- What it does: joins a lifting hook to the output of a robot's wrist reducer.
- Hook side: ISO 9409-1-63-4-M6. That means four M6 on a 63 mm circle at 45°, a 40 mm centring recess and a 6 mm pin hole on the same circle at 0°.
- Reducer side: datum is the output's flat face. The output is 63.96 mm across, with eight M5 threads 11 mm deep on a 52 mm circle, the first at 22.5°.
- A fixed ring, 112 mm outside, surrounds the output. Its front lies 3 mm behind the datum and must not be touched. It has a zero mark at 35°.
- Load: 20 kg held 300 mm off centre, and 200 Nm peak about the axis, both ways.
- Paint mist and solvent wiping; 150 a year.

Two bolt patterns sit close together here, on 52 and 63 mm circles, so the layout comes first. With the reducer's screws at 22.5° and the hook's at 45°, their centres are 12.4 mm apart and both fit in one disc.

It is turned from 6061-T6 bar, 108 mm across and 16 mm thick, then milled for holes and marks. Black anodising stands the wiping.

A 64 mm recess, 2 mm deep, centres it on the output and leaves 1 mm to the fixed ring. The M5 heads are sunk 6 mm so the hook sits flat, with 8 mm of metal under them. Screws of class 12.9 are tightened to 8 kN each and no more: on 33 mm² under each head that is about 240 MPa, below the aluminium's yield of about 275 MPa. At a friction of 0.15 they hold 8 × 8,000 × 0.15 × 0.026 ≈ 250 Nm, above the 200 Nm peak.

The hook's recess is 6 mm deep, with a 20 mm hole through the middle. A flute in the rim at 35° lines up with the ring's zero mark, and a 3 mm step in the rim starts there.

CAD program (FreeCAD, mm):

```python
"""Tool flange. z points toward the hook; the output's flat face, the brief's datum, is at z = 16."""

import math
import FreeCAD as App
import Part
from FreeCAD import Vector

THREAD = {5: (0.8, 5.5, 9.5), 6: (1, 6.6, 11)}
LEAD_IN = 0.5
RING_T = 13
TOOL_D = 108
TOOL_T = 16
TOOL_CIRCLE, TOOL_RECESS = 63, 40  # ISO 9409-1-63-4-M6
WAVE = {"output": 64, "face": 16, "out_circle": 52}
ZERO_MARK, RIM_STEP = 35, (46, 3)  # the step in the tool flange's rim starts at the mark: from this radius, so deep


def sind(a):
    return math.sin(math.radians(a))


def cosd(a):
    return math.cos(math.radians(a))


def around(circle, count, first=0):
    """Points on a bolt circle."""
    return [(circle / 2 * cosd(first + 360 * k / count), circle / 2 * sind(first + 360 * k / count)) for k in range(count)]


def turned(outline, height=0, way=1):
    """An outline of (diameter, z) revolved about the z axis, from a height, facing up (1) or down (-1)."""
    points = [Vector(d / 2, 0, height + way * z) for d, z in outline]
    body = Part.Face(Part.makePolygon(points + points[:1])).revolve(Vector(0, 0, 0), Vector(0, 0, 1), 360)
    if body.Volume < 0:
        body.reverse()
    return body


def drilled(points, outline):
    """What the drills, taps and reamers take away."""
    tool = turned(outline, TOOL_FACE)
    return [tool.translated(Vector(x, y, 0)) for x, y in points]


def tapped(points, m, depth):
    pitch = THREAD[m][0]
    d, deep = m - pitch, depth + 2 * pitch
    return drilled(points, [(0, 1), (m, 1), (m, -depth), (d, -depth), (d, -deep), (0, -deep - 0.3 * d)])


def clear(points, m, depth, sunk):
    d, bore = THREAD[m][1:3]
    return drilled(points, [(0, 3), (bore, 3), (bore, -sunk), (d, -sunk), (d, -depth), (0, -depth - 0.3 * d)])


def reamed(points, d, depth):
    drill, deep = d - 0.2, depth + 0.15
    return drilled(points, [(0, 1), (d, 1), (d, -depth), (drill, -depth), (drill, -deep), (0, -deep - 0.3 * drill)])


def seat(height, way, steps):
    """A stepped bore of (diameter, depth) into a face, with a lead-in at its mouth."""
    outline, top = [(0, 1), (steps[0][0] + 2 * LEAD_IN + 2, 1), (steps[0][0], -LEAD_IN), (steps[0][0], -steps[0][1])], steps[0][1]
    for d, deep in steps[1:]:
        outline, top = outline + [(d + 2 * LEAD_IN, -top), (d, -top - LEAD_IN), (d, -deep)], deep
    return turned(outline + [(0, -top)], height, way)


TOOL_STEPS = [(TOOL_RECESS, 6), (20, TOOL_T + 1)]
TOOL_BACK = RING_T + 1
TOOL_FACE = TOOL_BACK + TOOL_T
MARK = 4  # the zero marks are shallow flutes of this cutter


def zero_mark(d):
    return around(d + MARK - 1.6, 1, ZERO_MARK)[0]


def rim_step():
    step = Part.makeBox(24, 60, RIM_STEP[1] + 1, Vector(RIM_STEP[0], -60, TOOL_FACE - RIM_STEP[1]))
    upright = [e for e in step.Edges if e.BoundBox.ZLength > RIM_STEP[1]]
    return step.makeFillet(6, upright).rotated(Vector(0, 0, 0), Vector(0, 0, 1), ZERO_MARK)


def make_tool_flange():
    flange = turned([(0, TOOL_BACK), (TOOL_D, TOOL_BACK), (TOOL_D, TOOL_FACE - 1), (TOOL_D - 2, TOOL_FACE), (0, TOOL_FACE)])
    flange = flange.cut(seat(TOOL_FACE, 1, TOOL_STEPS))
    flange = flange.cut(seat(TOOL_BACK, -1, [(WAVE["output"], WAVE["face"] - TOOL_BACK)]))
    holes = clear(around(WAVE["out_circle"], 8, 22.5), 5, TOOL_T - 1.5, 6)
    holes += tapped(around(TOOL_CIRCLE, 4, 45), 6, 9)
    holes += reamed([(TOOL_CIRCLE / 2, 0)], 6, 8)
    flange = flange.cut(holes)
    flange = flange.cut(rim_step())
    flange = flange.cut(Part.makeCylinder(MARK / 2, TOOL_T + 2, Vector(*zero_mark(TOOL_D), TOOL_BACK - 1)))
    return flange.removeSplitter()


result = make_tool_flange()
Part.show(result)
```
